- Lines a shallow jewellery drawer and gives its dividers something to be glued to.
- Inside the bare drawer: 289.6 x 195.5, and 30.8 from base to rim.
- The drawer's outer covering is folded over the rim and ends inside, 27.4 above the base. That edge should be met cleanly.
- The front wall has four sunk screw heads, which the lining must hide; their countersinks are 9.2 across.
- Dividers, 22 high, stand on it and butt against its sides.
- Contents: rings, cufflinks, straps; up to 0.8 kg. They must not be scratched.
- One per box, 5,000 a year.

Jewellery wants a soft face, but bare cloth would dip into the countersinks and wrinkle at the corners. I use suede cloth on card, 1 mm in all: the card bridges the holes and keeps the sides flat.

It is one blank, cut on a steel-rule die and folded up into a tray, 289.6 x 195.5 mm outside. A single piece leaves no seam across the floor. The corners are cut so that the four sides meet with a narrow gap and don't bunch.

The sides are 27.4 mm high, so they end where the drawer's folded covering ends. The two edges butt and make no double thickness at the rim. They also reach 4.4 mm above the dividers, so the dividers always meet lined wall.

CAD program (CadQuery, mm):

```python
"""Drawer lining."""

import cadquery as cq

WIDTH = 330
LIP = 46.5  # lower edge of the box's own front wall, above the drawer
FOOT = (12, 3)
WALL, PANEL, DRAWER_WALL, DRAWER_BASE = 12, 4, 6, 6  # MDF
SKIN = 0.6
CLOTH = 1
TURN_IN = 4
SEAM = 0.2
BOTTOM_Z = FOOT[1] + SKIN
INNER_W = WIDTH - 2 * (SKIN + WALL)
TAPE = 0.5
DRAWER_PLAY = 0.5
SIDE_PLAY = 1
DRAWER_DEPTH = 207.5
DRAWER_WIDTH = INNER_W - 2 * (SIDE_PLAY + SKIN)
DRAWER_Z = BOTTOM_Z + PANEL + TAPE
DRAWER_HEIGHT = LIP - TAPE - DRAWER_PLAY - SKIN - DRAWER_Z
BAYS = (DRAWER_WIDTH - 2 * (DRAWER_WALL + CLOTH), DRAWER_DEPTH - 2 * (DRAWER_WALL + CLOTH))
BACK, LEFT, FRONT, RIGHT = 0, 90, 180, 270


def flange(length, height, thick):
    """A folded-up wall along x, its outer face on y = 0, clear of the bends at both corners."""
    bend = 2 * thick
    return (
        cq.Workplane("YZ")
        .moveTo(-TURN_IN, 0)
        .lineTo(-bend, 0)
        .tangentArcPoint((0, bend), relative=False)
        .lineTo(0, height)
        .lineTo(-thick, height)
        .lineTo(-thick, bend)
        .tangentArcPoint((-bend, thick), relative=False)
        .lineTo(-TURN_IN, thick)
        .close()
        .extrude(length / 2 - SEAM - bend, both=True)
    )


def folded_tray(length, width, height, thick):
    tray = cq.Workplane("XY").box(
        length - 4 * thick, width - 4 * thick, thick, centered=(True, True, False)
    )
    for side in (BACK, LEFT, FRONT, RIGHT):
        along, across = (length, width) if side in (BACK, FRONT) else (width, length)
        wall = flange(along, height, thick).translate((0, across / 2, 0))
        tray = tray.union(wall.rotate((0, 0, 0), (0, 0, 1), side))
    return tray


length = BAYS[0] + 2 * CLOTH
width = BAYS[1] + 2 * CLOTH
height = DRAWER_HEIGHT + SKIN - TURN_IN - DRAWER_BASE

result = folded_tray(length, width, height, CLOTH)
```
